At the nose of a laboratory snake robot this part joins three sensor posts to the first servo frame and sets where they look; two are needed a year. The frame's upright face is x = 0, with x forward, y left and z up from its upper dowel: 2 mm dowels stand out 2.5 mm at (y, z) = (0, 0) and (0, -13), and M2 threads lie at (±7, 0) and (±7, -13). The posts are channels 10 mm wide with their feet at z = -8, the middle one on y = 0 facing ahead and the outer two with the middle of their backs at x = 0.8, y = ±18, turned 20° outward; each has screw holes at z = -4 and 4, set 0.5 mm to the left of its centre on the right and middle posts and to the right on the left post, and may take a 10 N bump at z = 29.

The two outer aims come from the metal itself: a plate of 2.5 mm 5052 with a wing on each side, bent back by 20°. Nothing then needs adjusting. The plate is 25 mm high, from z = -16.5 to 8.5, which takes in both rows of frame screws.

Each wing has 10 mm of flat. The post covers 9 mm of it, and its last millimetre overhangs the start of the bend, which falls away behind it.

The middle post reaches to y = ±5, and the heads of the upper two frame screws reach in to 4.75 mm. So the frame screws' holes are countersunk, and the post sits flat.

The upper dowel has a 2.03 mm round hole, which places the part. The lower one has an upright slot, 2.03 x 2.5 mm, which only stops it turning and forgives about 0.25 mm of dowel spacing either way. These and the six M2 threads for the posts are made after bending, so the bend's scatter doesn't move them.

The model, in CadQuery:

```python
"""Head carrier."""

import cadquery as cq

SHEET, BEND_R = 2.5, 2.5  # the sheet's thickness and its inside bend radius
M2, M2_CLEAR, M2_SINK = 2, 2.2, 4.5
JOIN_ACROSS, JOIN_ALONG = 7, 13  # frame screws: to each side of the middle, and from the upper row down to the lower
DOWEL_SLIP = 2.03
DOWEL_SLOT = 2.5  # the first dowel centres in a round hole; the second only clocks, in a slot this long that points at the first
FRAME_W = 25
JOIN_HOLES = [(s * JOIN_ACROSS, z) for z in (0, -JOIN_ALONG) for s in (1, -1)]
JOIN_DOWELS = [(0, 0), (0, -JOIN_ALONG)]
FAN = 20  # the outer sensors' aim
CARRIER_Z, CARRIER_WING = (-16.5, 8.5), 10
POST_FOOT = -8
POST_ON_WING = 4
POST_SCREW_Y = 0.5
POST_SCREW_ZS = (4, 12)
WING = cq.Location((-BEND_R, FRAME_W / 2, 0), (0, 0, FAN)) * cq.Location((BEND_R + SHEET, POST_ON_WING, 0))
WING_X, WING_Y, _ = WING.toTuple()[0]
POSTS = {"right": cq.Location((WING_X, -WING_Y, 0), (0, 0, -FAN)), "middle": cq.Location((SHEET, 0, 0)), "left": WING}
POST_HAND = {"right": 1, "middle": 1, "left": -1}  # 1: the channel opens to the left
CARRIER_TAPS = [
    POSTS[p] * cq.Location((0, POST_HAND[p] * POST_SCREW_Y, POST_FOOT + z), (0, 90, 0))
    for p in POSTS
    for z in POST_SCREW_ZS
]

wing_root, wing_tip = -POST_ON_WING, CARRIER_WING - POST_ON_WING
outer_root, outer_tip, inner_tip, inner_root = [
    (WING * cq.Location((x, y, 0))).toTuple()[0][:2]
    for x, y in [(0, wing_root), (0, wing_tip), (-SHEET, wing_tip), (-SHEET, wing_root)]
]

carrier = (
    cq.Workplane("XY", origin=(0, 0, CARRIER_Z[0]))
    .moveTo(0, 0)
    .lineTo(SHEET, 0)
    .lineTo(SHEET, FRAME_W / 2)
    .tangentArcPoint(outer_root, relative=False)
    .lineTo(*outer_tip)
    .lineTo(*inner_tip)
    .lineTo(*inner_root)
    .tangentArcPoint((0, FRAME_W / 2), relative=False)
    .close()
    .extrude(CARRIER_Z[1] - CARRIER_Z[0])
    .mirror("XZ", union=True)
)
carrier = (
    carrier.copyWorkplane(cq.Workplane("YZ", origin=(SHEET, 0, 0)))
    .pushPoints(JOIN_HOLES)
    .cskHole(M2_CLEAR, M2_SINK, 90, depth=SHEET)
)
for tap in CARRIER_TAPS:
    carrier = carrier.cut(cq.Workplane(cq.Plane(tap)).circle(M2 / 2).extrude(-SHEET))

dowel_hole = cq.Workplane("YZ").pushPoints(JOIN_DOWELS[:1]).circle(DOWEL_SLIP / 2).extrude(SHEET)
dowel_slot = cq.Workplane("YZ").pushPoints(JOIN_DOWELS[1:]).slot2D(DOWEL_SLOT, DOWEL_SLIP, 90).extrude(SHEET)
carrier = carrier.cut(dowel_hole).cut(dowel_slot)

result = carrier
```
